All supplies of a robot enter through the back of its base. This panel closes the opening there and carries the connectors. Datum: centre of the opening; x to the robot's left, y down, mm.

- Base: opening 510 × 132 in a face about 590 × 185. Ten M6 threads at x 0, ±134 and ±268, y ±76. A foam gasket lies between.
- Two heavy-duty sockets: flange 142 × 44, cut-out 112 × 34, four M4 screws on 130 × 32, flange 4 thick.
- One air fitting with an M12 thread.
- One circuit board, 110 × 76, behind the panel on four press-in standoffs: 4.2 mm holes on 100 × 66.
- One M6 earth point.
- Plugs are pulled by hand; the panel must seal to IP54 and conduct to earth.
- 1,200 a year.

A flat plate does everything here, so it is laser cut from S235 and needs no tooling. Steel carries the earth connection. Paint and foam would break it, so the plate stays bare under the ten screw heads, which join it to the base, and on its back round the earth thread.

Thickness is set by the threads. At 6 mm the M4 socket screws get one and a half diameters of thread in the plate itself, without nuts behind. The same thickness holds the plate straight between screws 134 mm apart, and 152 mm at the ends, so the foam stays squeezed.

The outline is 560 × 174. It overlaps the opening by 25 mm at the ends and 21 mm above and below, which gives the gasket a full land round the screws.

The sockets sit one above the other at x 105, with 18 mm between their flanges. The board goes beside them at x −30, clear of their bodies. The air fitting stands apart at x −160, and the earth thread at x 200, beyond the sockets. The outer edge is broken on the mill, because hands work here.

The part in CadQuery (millimetres):

```python
"""Connector panel."""

import cadquery as cq

CLEAR = {3: 3.4, 4: 4.5, 5: 5.5, 6: 6.6, 8: 9, 10: 11, 12: 13.5, 16: 17.5, 20: 24}
PANEL_THICK = 6

PANEL_SCREWS = [(x, y) for x in range(-268, 269, 134) for y in (-76, 76)]
PANEL_SIZE = (560, 174, 8)

SOCKETS = {"power": (105, 30), "signal": (105, -32)}  # on the panel: x to the robot's left, y down
SOCKET_SIZE, SOCKET_SCREWS = (112, 34), [(x, y) for x in (-65, 65) for y in (-16, 16)]  # size 24 B bulkhead housing
PANEL_AIR, PANEL_EARTH = (-160, -40), (200, 30)
BOARD_AT = (-30, 8)
BOARD_HOLES = [(x, y) for x in (-50, 50) for y in (-33, 33)]

length, width, corner = PANEL_SIZE
face = (
    cq.Workplane("XY")
    .rect(length, width)
    .extrude(PANEL_THICK)
    .edges("|Z")
    .fillet(corner)
)
sockets = (
    cq.Workplane("XY")
    .pushPoints(list(SOCKETS.values()))
    .rect(*SOCKET_SIZE)
    .extrude(PANEL_THICK)
    .edges("|Z")
    .fillet(3)
)

result = (
    face.cut(sockets)
    .faces(">Z")
    .workplane(origin=(0, 0, PANEL_THICK))
    .pushPoints(PANEL_SCREWS)
    .hole(CLEAR[6])
    # sockets
    .pushPoints([(u + x, v + y) for u, v in SOCKETS.values() for x, y in SOCKET_SCREWS])
    .hole(4)
    # earth
    .pushPoints([PANEL_EARTH])
    .hole(6)
    # air
    .pushPoints([PANEL_AIR])
    .hole(12.5)
    # standoffs
    .pushPoints([(BOARD_AT[0] + x, BOARD_AT[1] + y) for x, y in BOARD_HOLES])
    .hole(4.2)
)
```
